A printing arm's outer link hangs on an upright elbow shaft, and this part grips the shaft and carries the link. A second one, on the machine's base, waits for an 8 mm spool rod.

- Shaft: 7.99 mm, with a flat 0.5 mm deep along its length.
- Link: a bar 20 mm high, whose side face stands 20 mm from the shaft's axis. Two M4 screws, 32 mm apart along the bar, go into it at mid-height.
- Above the bar's mid-height, a pulley starts at 12 mm.
- Torque about the shaft: up to 2.2 N m, both ways, without slip.
- Tilt: the link weighs 0.35 kg and drags 1.5 N at its end, 152 mm out.
- The link must come off for repair with a hex key, and its height on the shaft must be adjustable.
- Needed: 1,000 a year.

The joint has to be free of play, yet come apart with a key, so the support is a slit clamp milled from 6061-T6. An 8 mm bore runs through 14 mm of thickness, which stays 5 mm under the pulley. That length resists the link's tilt.

A 1.5 mm slit opens the bore toward the tip. An M4 screw crosses it 8.7 mm from the axis, leaving 2.4 mm of metal between its hole and the bore. The near half has a clearance hole and a sunk head; the far half is threaded over 8 mm. A second M4 thread runs through the 5 mm side wall to the bore. Its set screw stands on the shaft's flat, so torque does not rest on friction alone.

The foot is 42 mm long and 5 mm thick, with 4.5 mm holes 32 mm apart. Where it meets the 18 mm wide body, the corners have 2 mm radii, which a small end mill leaves in passing.

CAD program (CadQuery, mm):

```python
"""Shaft support."""

import cadquery as cq

M4_CLEAR = 4.5
BREAK = 0.4
SHAFT_D = 8
SUPPORT = dict(bore=SHAFT_D, centre=20, tip=14, base=42, foot=5, width=18, thick=14, bolts=32, screw=8.7)  # centre height and bolts of an SK8
SLIT, CLAMP_R, HEAD_BORE, HEAD_DEPTH = 1.5, 2, 7.5, 4.2

s = SUPPORT
bolt_hole = M4_CLEAR

side, t = s["width"] / 2, s["thick"]
back, shoulder = -s["centre"], s["foot"] - s["centre"]
half = [(back, s["base"] / 2), (shoulder, s["base"] / 2), (shoulder, side), (s["tip"], side)]


def inner_corner(edge):
    at = edge.Center()
    return abs(at.x - shoulder) + abs(abs(at.y) - side) < 0.01


def outer_corner(edge):
    at = edge.Center()
    return abs(at.y) > s["base"] / 2 - 0.01 or at.x > 0


part = (
    cq.Workplane("XY")
    .polyline(half + [(x, -y) for x, y in reversed(half)])
    .close()
    .extrude(t / 2, both=True)
    .edges("|Z")
    .filter(inner_corner)
    .fillet(CLAMP_R)
    .edges("|Z")
    .filter(outer_corner)
    .fillet(0.5)
    .faces(">Z")
    .workplane(origin=(0, 0, 0))
    .cskHole(s["bore"], s["bore"] + 2 * BREAK, 90)
)

slit = cq.Workplane("XY").box(s["tip"], SLIT, t, centered=(False, True, True))
head = cq.Workplane("XZ", origin=(s["screw"], -side, 0)).circle(HEAD_BORE / 2).extrude(-HEAD_DEPTH)
clearance = cq.Workplane("XZ", origin=(s["screw"], -side, 0)).circle(M4_CLEAR / 2).extrude(-side)
thread = cq.Workplane("XZ", origin=(s["screw"], 0, 0)).circle(4 / 2).extrude(-side)
bolts = (
    cq.Workplane("YZ", origin=(back, 0, 0))
    .pushPoints([(-s["bolts"] / 2, 0), (s["bolts"] / 2, 0)])
    .circle(bolt_hole / 2)
    .extrude(s["foot"])
)
set_screw = cq.Workplane("XZ").circle(4 / 2).extrude(side)

result = part.cut(slit).cut(head).cut(clearance).cut(thread).cut(bolts).cut(set_screw)
```
